At the closed end of a battery pack, current must cross from the two left cells to the two right ones. This part makes that crossing.

The datum is the centre of the row, at the height of the cell axes, on the cells' end faces.

- Four cells, 18.4 mm across, at 9.4 and 28.2 mm to each side; laser welded from behind.
- The left cells show positive caps, 6.6 mm across; the right cells show their flat negative ends.
- A plastic wall stands 0.7 mm behind the cells, and 0.3 mm of paper must also fit in that gap.
- The floor is 10 mm below.
- 25 A for 180 s, with almost no cooling.
- 50,000 a year.

Only 0.4 mm is left for metal, so the section has to come from height. I use 0.3 mm copper, blanked flat.

The plate is 68.6 × 15 mm and reaches all four cells. Each cell has a 7 × 0.8 mm slit, so that the copper lies flat for a weld above and below it.

All 25 A passes between the two inner cells. There a 50 mm wide bridge adds 2 mm at the lower edge. Past a slit, 16.2 × 0.3 = 4.9 mm² carries 5.1 A/mm². Without the bridge it would be 5.9 A/mm², which warms that section about 30 % more.

The bridge ends 9.5 mm below the axes, 0.5 mm clear of the floor. The plate's outer corners have a 3 mm radius.

The model, in CadQuery:

```python
"""Rear link. It is higher in the middle, where the whole current crosses from the left cells to the right."""

import math
import cadquery as cq

CELL_PITCH = 18.8
LINK_T = 0.3
LINK_W = 31
LINK_R = 3
WELD_SLIT = (7, 0.8)
REAR_LINK_H, BRIDGE_W, BRIDGE_H, TONGUE_R = 15, 50, 2, 0.5


def link_plate(cells, height, tongue=None):
    """A plate over so many cell ends, slit at each so that it lies flat for the welds on both sides."""
    plate = (
        cq.Workplane("XY")
        .rect(LINK_W + (cells - 2) * CELL_PITCH, height)
        .extrude(LINK_T)
        .edges("|Z")
        .fillet(LINK_R)
    )
    if tongue:
        width, reach = tongue
        plate = (
            plate.union(cq.Workplane("XY").center(0, reach / 2).rect(width, abs(reach)).extrude(LINK_T))
            .edges("|Z")
            .filter(lambda e: math.isclose(abs(e.Center().x), width / 2, abs_tol=1e-4))
            .fillet(TONGUE_R)
        )
    slits = cq.Workplane("XY").rarray(CELL_PITCH, 1, cells, 1).slot2D(*WELD_SLIT).extrude(LINK_T)
    return plate.cut(slits)


result = link_plate(4, REAR_LINK_H, (BRIDGE_W, -REAR_LINK_H / 2 - BRIDGE_H))
```
